When power fails, a robot joint's motor shaft must be caught by a 3 mm pin, which a spring throws in parallel to the shaft, 18.7 mm from its axis. This part is what the pin catches. It sits on a 22 mm hub and is clamped between two friction linings of 22.2 x 27 mm, bonded to its faces; they slip at about 0.5 to 1 N m, depending on the joint, so that only this part stops dead. The shaft may be turning at 3000 rpm, and 80 or 100 of its turns make one of the joint. Nearby pillars leave a free circle of 40 mm. The joint is dry and closed. 60 are made a year.

Its own inertia strikes the pin, so it must be light and hard. About 3.2 g at a mean radius of 14.4 mm carries 33 mJ at 3000 rpm. Against that blow I cut it from 1.21 mm hard 301 spring strip by laser, which keeps the strip's temper nearly everywhere.

Six arms, 4 mm wide, reach out to 39.2 mm across, just inside the pillars. Even if the pin first lands on an arm, it catches the next one within 60° of the shaft, or 0.75° of the joint. It can enter over 38° between two arms, which pass in 2.1 ms at full speed; more arms would leave it less time.

A 1.5 mm radius at each arm's root spreads the stress. I estimate a peak of 960 MPa against a yield of about 1,100, a thin margin that needs testing. The steady slip torque adds only about 65 MPa. A 22.2 mm bore runs free on the hub, and the 27 mm body backs the linings.

CAD program (FreeCAD, mm):

```python
"""Large brake disc."""

import math
import FreeCAD as App
import Part
from FreeCAD import Vector

STAR_T = 1.21
STAR_ARMS = 6
STAR_ARM_W = 4
STAR_ROOT_R = 1.5
star = 39.2
flange = 27
spigot = 22

half_w = STAR_ARM_W / 2
root_x = math.sqrt((flange / 2) ** 2 - half_w ** 2)
tip_x = math.sqrt((star / 2) ** 2 - half_w ** 2)
step = 360 / STAR_ARMS
half_step = math.radians(step / 2)

# One arm along +x and the flange arc up to the next arm
arm = [
    Vector(root_x, -half_w, 0),
    Vector(tip_x, -half_w, 0),
    Vector(star / 2, 0, 0),
    Vector(tip_x, half_w, 0),
    Vector(root_x, half_w, 0),
    Vector(flange / 2 * math.cos(half_step), flange / 2 * math.sin(half_step), 0),
]

edges = []
for i in range(STAR_ARMS):
    turn = App.Rotation(Vector(0, 0, 1), i * step)
    a, b, tip, c, d, mid = [turn.multVec(p) for p in arm]
    following = App.Rotation(Vector(0, 0, 1), (i + 1) % STAR_ARMS * step).multVec(arm[0])
    edges += [
        Part.LineSegment(a, b).toShape(),
        Part.Arc(b, tip, c).toShape(),
        Part.LineSegment(c, d).toShape(),
        Part.Arc(d, mid, following).toShape(),
    ]

disc = Part.Face(Part.Wire(edges)).extrude(Vector(0, 0, STAR_T))

# Upright edges where the arms meet the flange
roots = [
    e for e in disc.Edges
    if e.BoundBox.ZLength > STAR_T / 2
    and math.hypot(e.CenterOfMass.x, e.CenterOfMass.y) < flange / 2 + 0.1
]
disc = disc.makeFillet(STAR_ROOT_R, roots)

result = disc.cut(Part.makeCylinder(spigot / 2 + 0.1, STAR_T + 2, Vector(0, 0, -1)))
Part.show(result)
```
